- Disc on a crank's shaft; a brake pinches its rim to hold a stretched string.
- Datum: the axis of the 12 mm shaft.
- Drive: two steel bushes, 9 mm outside, stand opposite each other at 24 mm radius on a bar fixed to the shaft. They leave 4.5 mm between the faces that hold the disc.
- Pads: one in front, one behind, each 10 mm radially by 24 mm, centred at 65 mm radius. The rear pad is fixed and both wear, so the disc must follow them along the shaft.
- A fixed stud's surface lies 72 mm from the axis.
- Torque: 7.2 N m from the string, and perhaps 40 N m if someone forces the crank against the brake.
- Damp rooms; the rubbing faces can't be coated.
- 1,000 a year.

Bare rubbing faces in damp air decide the material: stainless steel 304, laser-cut from 3 mm sheet and left uncoated.

A diameter of 140 mm carries the pads out to their 70 mm edge and leaves 2 mm to the stud. The disc isn't fixed to the shaft. In the 4.5 mm space a 3 mm disc has 1.5 mm of float, so it settles on the rear pad and follows the wear instead of being bent by the front one.

The two drive holes are 9.5 mm, a quarter of a millimetre clear round each bush, and the middle hole is 12.8 mm, so neither binds as the disc slides. If the crank is forced, the torque alone loads each bush with 40 / 0.048 = 833 N. The pads grip the disc at one place, so the bushes also share their drag of 40 / 0.065 = 615 N. At worst, with the bushes in line with the pads, one pushes with 833 + 308 = 1141 N. On 9 x 3 mm that is 42 MPa, so the holes need no hubs or reinforcement.

The part in OpenSCAD (millimetres):

```openscad
// Brake disc.

$fn = 96;

CRANK_D = 12;
DISC_D = 140;
DISC_T = 3;
HUB_SCREW_R = 24;
DRIVE_BUSH_D = 9;

module disc() {
    linear_extrude(height = DISC_T)
        difference() {
            circle(d = DISC_D, $fn = 360);
            circle(r = CRANK_D / 2 + 0.4);
            for (x = [-HUB_SCREW_R, HUB_SCREW_R])
                translate([x, 0])
                    circle(d = DRIVE_BUSH_D + 0.5);
        }
}

disc();
```
